Two parallel box tubes, each 25 mm wide and 75 mm high with 2 mm walls, form a carriage's beam. They stand from x = 110 to 135 either side of the centre line. This piece joins them at an end; the same piece serves front and rear.

At the rear, a drive unit is held down by a 6 mm steel strip with two M6 x 12 screws, at x = ±120 and 12 mm below the tubes' top. The drive pulls upward there with 0.4 kN per screw. At the front, flat steel weights hang only 0.5 mm from the outer face, so nothing may stand proud of it. Nothing may rise above the tubes' top either. Guides under the drive unit slide on past the tubes' outer sides with 0.5 mm of play each. Make 200 a year, for a painted, welded carriage.

A flat plate closes both tubes and ties them in one go. I make it 270 x 75 mm, the outline of the pair, so it neither rises above the beam nor sticks out beside it, and weld it to both tube ends. A bead would stand proud of the flush seams, so those on top and on the outer sides are ground flush after welding. The fillets down the tubes' facing sides stay whole.

The thickness comes from the screws. A 12 mm screw through the 6 mm strip leaves 6 mm, so 6 mm plate gives M6 six full turns. The bearing pressure is only 0.4 kN / (6 x 6 mm) = 11 MPa. The tapped holes open into the hollow of the tubes, so no nut is needed where none could be reached.

At the front these threads stay empty and the face stays flat for the weights. One part for both ends costs two spare holes. A rounded slot, 104 x 28 mm, lies between the tubes. The plate is laser-cut S235, tapped, welded and painted.

The part in FreeCAD (millimetres):

```python
"""Beam end."""

import FreeCAD as App
import Part
from FreeCAD import Vector

SIDES = (-1, 1)
BEAM_H = 75
BEAM_W = 25
END_T = 6
CHEEK_X = 110
BEAM_X = CHEEK_X + BEAM_W
HOOK_X = 120


def rect(u0, u1, v0, v1, r):
    """A block across the end's thickness, drawn in (x, z), with its corners rounded."""
    block = Part.makeBox(u1 - u0, END_T, v1 - v0, Vector(u0, 0, v0))
    corners = [e for e in block.Edges if e.BoundBox.YLength > END_T / 2]
    return block.makeFillet(r, corners)


def centred(width, height, r, centre=(0, 0)):
    return rect(centre[0] - width / 2, centre[0] + width / 2, centre[1] - height / 2, centre[1] + height / 2, r)


piece = rect(-BEAM_X, BEAM_X, -BEAM_H, 0, 4)
piece = piece.cut(centred(104, 28, 12, (0, -47)))
for s in SIDES:
    piece = piece.cut(Part.makeCylinder(6 / 2, END_T, Vector(s * HOOK_X, 0, -12), Vector(0, 1, 0)))

result = piece
Part.show(result)
```
